Air is let out of a hydraulic steering cylinder by loosening this part, which otherwise holds a valve nipple shut. Distances run outward from the end of the fitting that it screws onto.

- Fitting: 1/2-20 UNF outside thread, reaching 9 mm back from its end.
- Nipple: a collar 11.3 mm across and 2 mm thick, its outer face 4 mm beyond the fitting when shut. The stem outside the collar is 9.5 mm.
- One turn must open the valve by 1.27 mm, with the nipple still held against 105 bar on an 8 mm bore, about 530 N.
- Closed with 4 Nm by a common inch spanner.
- A flat face lies 20.5 mm from the axis. A hose coupling needs everything beyond 12 mm clear.
- Salt spray; 4,000 a year.

Hexagon bar already has the spanner flats, so I turn the nut from 5/8 in C360 brass, which cuts freely, and nickel plate it.

It is 12 mm long. The first 8 mm is tapped, and 6 mm of that overlaps the fitting when shut. After one turn about three threads still hold the 530 N.

Beyond the thread, an 11.5 mm bore clears the nipple's 11.3 mm collar. The last 2 mm is a wall with a 9.6 mm hole: it lets the 9.5 mm stem through and presses on the collar. The nut can thus turn while the nipple only slides.

The outer end stands 6 mm beyond the fitting, well clear of the coupling. The hexagon's corners reach 9.2 mm from the axis, so they also clear the flat face.

The part in build123d (millimetres):

```python
"""Bleed nut. z runs outward from its inner end, which lies 6 mm back from the fitting's end when shut."""

from build123d import *

BLEED_THREAD = 12.7
BLEED_AF = 15.875
BLEED_L = 12
BLEED_WALL = 2
BLEED_TAPPED = 8
BLEED_DRILL = 11.5
BLEED_HOLE = 9.6


def turned(*profile):
    """A body of revolution about z, from (diameter, z) points."""
    with BuildPart() as body:
        with BuildSketch(Plane.XZ):
            Polygon(*[(d / 2, z) for d, z in profile], align=None)
        revolve(axis=Axis.Z)
    return body.part


def hexagon(flats, height):
    with BuildPart() as body:
        with BuildSketch():
            RegularPolygon(flats / 2, 6, major_radius=False)
        extrude(amount=height)
        add(turned((0, 0), (flats - 0.4, 0), (flats + 3, 1), (flats + 3, height - 1), (flats - 0.4, height), (0, height)), mode=Mode.INTERSECT)
    return body.part


with BuildPart() as nut:
    add(hexagon(BLEED_AF, BLEED_L))
    Hole(BLEED_THREAD / 2, BLEED_TAPPED)
    Hole(BLEED_DRILL / 2, BLEED_L - BLEED_WALL)
    Hole(BLEED_HOLE / 2)

result = nut.part
```
